This rear half of a 250 mm lathe chuck carries six levers and guides their plunger; depths run rearward from its joint with the front half. It seats 61 mm back on a plate with a 220 mm boss, 5 mm high, and three M16 bolts on 171.4 mm; it centres a 139.98 mm spigot, 10 mm long, guides a 49.96 mm stem and stops its 128 mm disc at 50 mm. Six lever pins lie every 60° at radius 98 mm, 5 mm deep, with flat ends 10.98 mm wide and 9.98 mm high, 15 to 25 mm either side of centre; the levers are 30 mm wide, their tails sweep 51 mm round the pins, and each pin presses 12.7 kN outward and 6.3 kN rearward. Angles run anticlockwise from one lever, seen from the front: the M16 bolts lie at 90°, 210° and 330°, and so do three 12 mm stop pins at radius 59 mm, pressed in to 58.5 mm deep, which keep the plunger from turning. Two 8 mm dowels at radius 106 mm, at 90° and 270°, are pressed in 14 mm deep. Six M10 cap screws at radius 88 mm, 7.5° either side of 30°, 150° and 270°, pass through from the rear into the front half. Grease must stay in and coolant out; 300 a year.

The body locates everything that moves, so its recess, stem bore, register and joint face must be true to each other. I turn it from tempered 42CrMo4 bar, mill the pockets and grind those four faces.

The lever pockets are 31 mm wide and open to the joint, so a plain end mill reaches them. Deeper wells make room for the tails, 57 mm from the joint. They leave a 4 mm floor, which the adapter plate backs over most of its area.

The pin seats are 11 mm wide, 10 mm deep and 60 mm long. The cutter's 4.5 mm corner radii then lie beyond the pin ends, which bear on flat faces. With about 8.6 mm of flat height and 9.5 mm of length a side, the outward pressure is 12,700 / (2 x 9.5 x 8.6) = 78 MPa.

Grooves 1.6 mm deep squeeze 2 mm O-ring cord by 0.4 mm at the joint, stem and bolt holes.

The model, in build123d:

```python
"""Rear body. Z points forward along the spindle from 0 at the chuck's front face; the joint lies at SEAM_Z, 49 mm behind it."""

from math import cos, radians, sin, tan
from build123d import *

JAWS = [60 * i for i in range(6)]
PAIRS = [30 + 120 * i for i in range(3)]
BREAK = 0.5
BODY_D, BODY_L, SEAM_Z, RIM_CHAMFER, SEAM_CHAMFER = 250, 115, -49, 1, 0.2
RECESS_D, RECESS_DEPTH = 220, 5  # power chuck 10 in
MOUNT_Z = RECESS_DEPTH - BODY_L
MOUNT_CIRCLE = 171.4
MOUNT_D = 17.5
CAVITY_D = 138
CAVITY_Z = -99
SPIGOT_D = 140
REGISTER_Z = -61
POCKET_W, POCKET_R, WELL_R = 31, 6.5, 9.5
POCKET_SPAN, POCKET_FLOOR_Z = (54, 116), -84
WELL_SPAN, WELL_Z = (58, 116), -106  # room for the levers' weights
SCREW_AT = 88
SCREW_SPREAD = 7.5
SCREW_SEAT_Z = -99
DOWEL_AT = 106
DOWEL_PRESS_D = 7.98
DOWEL_SEAT = 14
STOP_PIN_AT = 59
STOP_PIN_Z = -107.5
STOP_PRESS_D = 11.98
END_ROOM = 0.5
SEAL_D = 236
MOUNT_SEAL_D = 20
GROOVE_W = 2.65
GROOVE_DEPTH = 1.6
STEM_SEAL_Z = (CAVITY_Z + MOUNT_Z) / 2
M10_CLEAR, M10_CB = 11, 17
SEAT_W, SEAT_H, SEAT_L, SEAT_R = 11, 10, 60, 4.5  # for the pin's flat-sided ends
PIVOT_AT = 98
STEM_D = 50


def polar(radius, angle):
    return radius * cos(radians(angle)), radius * sin(radians(angle))


MOUNT_HOLES = [polar(MOUNT_CIRCLE / 2, a + 60) for a in PAIRS]
BODY_SCREWS = [polar(SCREW_AT, a + side * SCREW_SPREAD) for a in PAIRS for side in (-1, 1)]
DOWELS = [(0, DOWEL_AT), (0, -DOWEL_AT)]  # dowels and stop pins are evenly spaced, for balance
STOP_ANGLES = [a + 60 for a in PAIRS]
STOP_PINS = [polar(STOP_PIN_AT, a) for a in STOP_ANGLES]


def turned(outline):
    """Revolves an outline of (radius, z) about z."""
    with BuildPart() as piece:
        with BuildSketch(Plane.XZ):
            Polygon(*outline, align=None)
        revolve(axis=Axis.Z)
    return piece.part


def drilled(d, depth):
    """A blind hole with its drill point."""
    return turned([(0, 0), (0, -depth - d / 2 * tan(radians(20))), (d / 2, -depth), (d / 2, 0)])


def lever_pockets(span, z0, z1, corner=POCKET_R):
    with BuildPart() as pockets:
        with BuildSketch(Plane.XY.offset(z0)):
            with PolarLocations(sum(span) / 2, len(JAWS)):
                RectangleRounded(span[1] - span[0], POCKET_W, corner)
        extrude(amount=z1 - z0)
    return pockets.part


rim, stem, c = BODY_D / 2, STEM_D / 2, RIM_CHAMFER
with BuildPart() as body:
    add(turned([(stem + c, CAVITY_Z), (stem, CAVITY_Z - c), (stem, MOUNT_Z), (RECESS_D / 2, MOUNT_Z),
                (RECESS_D / 2, BREAK - BODY_L), (RECESS_D / 2 + BREAK, -BODY_L), (rim - c, -BODY_L), (rim, c - BODY_L),
                (rim, SEAM_Z - SEAM_CHAMFER), (rim - SEAM_CHAMFER, SEAM_Z), (SPIGOT_D / 2 + c, SEAM_Z),
                (SPIGOT_D / 2, SEAM_Z - c), (SPIGOT_D / 2, REGISTER_Z), (CAVITY_D / 2, REGISTER_Z), (CAVITY_D / 2, CAVITY_Z)]))
    with BuildSketch(Plane.XZ):  # O-ring grooves
        with Locations((SEAL_D / 2 + GROOVE_W / 2, SEAM_Z)):
            Rectangle(GROOVE_W, 2 * GROOVE_DEPTH)
        with Locations((stem, STEM_SEAL_Z)):
            Rectangle(2 * GROOVE_DEPTH, GROOVE_W)
    revolve(axis=Axis.Z, mode=Mode.SUBTRACT)
    add(lever_pockets(POCKET_SPAN, POCKET_FLOOR_Z, SEAM_Z), mode=Mode.SUBTRACT)
    add(lever_pockets(WELL_SPAN, WELL_Z, POCKET_FLOOR_Z, WELL_R), mode=Mode.SUBTRACT)
    with BuildSketch(Plane.XY.offset(SEAM_Z)):  # seats in which the front body traps the lever pins
        with PolarLocations(PIVOT_AT, len(JAWS)):
            RectangleRounded(SEAT_W, SEAT_L, SEAT_R)
    extrude(amount=-SEAT_H, mode=Mode.SUBTRACT)
    with Locations(MOUNT_HOLES):
        Hole(MOUNT_D / 2)
    with BuildSketch(Plane.XY.offset(SEAM_Z)):
        with Locations(MOUNT_HOLES):
            Circle(MOUNT_SEAL_D / 2 + GROOVE_W)
            Circle(MOUNT_SEAL_D / 2, mode=Mode.SUBTRACT)
    extrude(amount=-GROOVE_DEPTH, mode=Mode.SUBTRACT)
    with Locations([Location((x, y, MOUNT_Z), (180, 0, 0)) for x, y in BODY_SCREWS]):
        CounterBoreHole(M10_CLEAR / 2, M10_CB / 2, SCREW_SEAT_Z - MOUNT_Z)
    with Locations([(x, y, SEAM_Z) for x, y in DOWELS]):
        add(drilled(DOWEL_PRESS_D, DOWEL_SEAT + END_ROOM), mode=Mode.SUBTRACT)
    with Locations([(x, y, CAVITY_Z) for x, y in STOP_PINS]):
        Hole(STOP_PRESS_D / 2, CAVITY_Z - STOP_PIN_Z + END_ROOM)

result = body.part
```
